By turning a knob, the user of a vacuum pump lets a little air into it or shuts it off tight, and this part is the valve's moving half. It works in a stainless tube whose front end is the datum: an M5 × 0.8 thread runs 8.5 mm deep, a 1 mm air hole enters from the side at 7.6 mm, and the air leaves through a 2 mm hole whose edge lies 11 mm deep. The plastic knob has a socket 5.92 mm wide, from 2 to 7 mm in front of the datum, rises up to 2.4 mm and is pushed outward by a spring with 14 N; the air may be moist, and the yearly need is 4,000.

A cone on the edge of the 2 mm hole shuts tight without a rubber part. Its radius grows 1 mm over 2 mm of length, so it meets that edge 11 mm deep. Lifted by half a turn, 0.4 mm, it opens about 1.0 mm² against the 0.8 mm² of the side hole. From there on that hole sets the flow, not the user's hand.

Behind the cone the shank is 3 mm thick, and the M5 thread starts only 7.2 mm deep. Air from the side hole can therefore flow down round the shank. At full lift 4.8 mm of thread still holds.

The head is 6 mm across and 5 long, knurled and pressed 0.08 mm tight into the knob's socket, where it has to carry the spring's 14 N. A 3.8 mm neck lets the thread run out below it.

Brass is chosen because it runs in a stainless thread without seizing and stands moist air. The part is turned from bar.

CAD program (FreeCAD, mm):

```python
"""Ballast needle."""

import FreeCAD as App
import Part
from FreeCAD import Vector

NEEDLE_M = 5
NEEDLE_SEAT = 11
SEAT_D = 2
NEEDLE_HEAD, NEEDLE_IN, HUB_Z = 6, 7.2, (2, 7)


def turned(profile):
    """Revolves (radius, z) points about z."""
    points = [Vector(r, 0, z) for r, z in profile]
    face = Part.Face(Part.makePolygon(points + points[:1]))
    return face.revolve(Vector(0, 0, 0), Vector(0, 0, 1), 360)


NEEDLE_PROFILE = [(SEAT_D / 4, -NEEDLE_SEAT - 1), (SEAT_D * 0.75, 1 - NEEDLE_SEAT), (SEAT_D * 0.75, -NEEDLE_IN),
                  (NEEDLE_M / 2 - 0.6, -NEEDLE_IN), (NEEDLE_M / 2, 0.6 - NEEDLE_IN), (NEEDLE_M / 2, 0.5), (1.9, 0.5), (1.9, HUB_Z[0]),
                  (NEEDLE_HEAD / 2, HUB_Z[0]), (NEEDLE_HEAD / 2, HUB_Z[1])]

result = turned([(0, -NEEDLE_SEAT - 1), *NEEDLE_PROFILE, (0, HUB_Z[1])])
Part.show(result)
```
